A quarter turn of this part draws an oven door in by its last 6.5 mm, against 52 N, by running behind the head of a fixed keeper pin. Seen from the axis of its spindle (9.94 mm, with flats 7 mm apart) in the latched position, the pin stands 24 mm below and 5 mm towards the door's free edge, with a 6 mm shank and an 18 mm head whose underside is level with the part's front face; on that face a 16 mm wave washer also runs. The window's edge is 13 mm away on the other side, and the door's edge flange, 16 to 18 mm out, has a notch from 21 mm above to 21 mm below the axis whose ends must stop the turn at up to 5.1 N·m; 400 are needed a year, for warm, dry air.

The part must pull, hold and stop, all in one plane beside the glass. Its outline is laser-cut from 10 mm S235 plate. The hole with two flats and the ramp are then milled, and zinc keeps off rust.

The tongue has a 20 mm radius. It reaches 4.5 mm under the keeper's head and passes the shank with 1.5 mm to spare. Towards the window nothing extends past 11 mm, at any angle, so the glass stays 2 mm clear.

The ramp rises 7 mm over 16 mm, about 24°, which covers the 6.5 mm of travel. It leaves 3 mm of plate at its thin end. It begins 8.5 mm from the axis, just outside the wave washer, which keeps a flat seat.

A lobe reaches 21 mm out through the notch in the flange and meets one end of it at each end of the quarter turn. There 5.1 N·m makes about 300 N at 17 mm.

The part in CadQuery (millimetres):

```python
"""Latch cam."""

import cadquery as cq

KEEPER_OUT = 5
CAM_T = 10
CAM_R = 20
CAM_HUB = 11
CAM_FLATS = 7
CAM_REACH = 21
RAMP_RISE, RAMP_SIDE = 7, 8.5  # the ramp takes up the door's last 6.5 mm of travel
SPINDLE_D = 10
milled = True

# the tongue that passes behind the keeper's head
tongue = (
    cq.Workplane("XY")
    .circle(CAM_R)
    .extrude(-CAM_T)
    .intersect(
        cq.Workplane("XY")
        .box(2 * CAM_R, CAM_REACH, CAM_T, centered=False)
        .translate((-CAM_HUB, -CAM_REACH, -CAM_T))
    )
)
# the lobe that swings in the door's notch
lobe = (
    cq.Workplane("XY")
    .box(12, CAM_REACH, CAM_T, centered=False)
    .edges("|Z")
    .fillet(2)
    .translate((CAM_REACH - 12, -CAM_REACH, -CAM_T))
)
hub = cq.Workplane("XY").circle(CAM_HUB).extrude(-CAM_T)
cam = tongue.union(lobe).union(hub)

if milled:
    spindle = (
        cq.Workplane("XY")
        .circle(SPINDLE_D / 2 + 0.15)
        .extrude(-CAM_T)
        .intersect(cq.Workplane("XY").box(CAM_FLATS + 0.1, 12, 3 * CAM_T))
    )
    # lead-in that draws the door shut
    ramp = (
        cq.Workplane("XZ")
        .workplane(offset=RAMP_SIDE)
        .polyline([(KEEPER_OUT, 0), (-CAM_HUB, 0), (-CAM_HUB, -RAMP_RISE)])
        .close()
        .extrude(CAM_R)
    )
    cam = cam.cut(spindle).cut(ramp)

result = cam
```
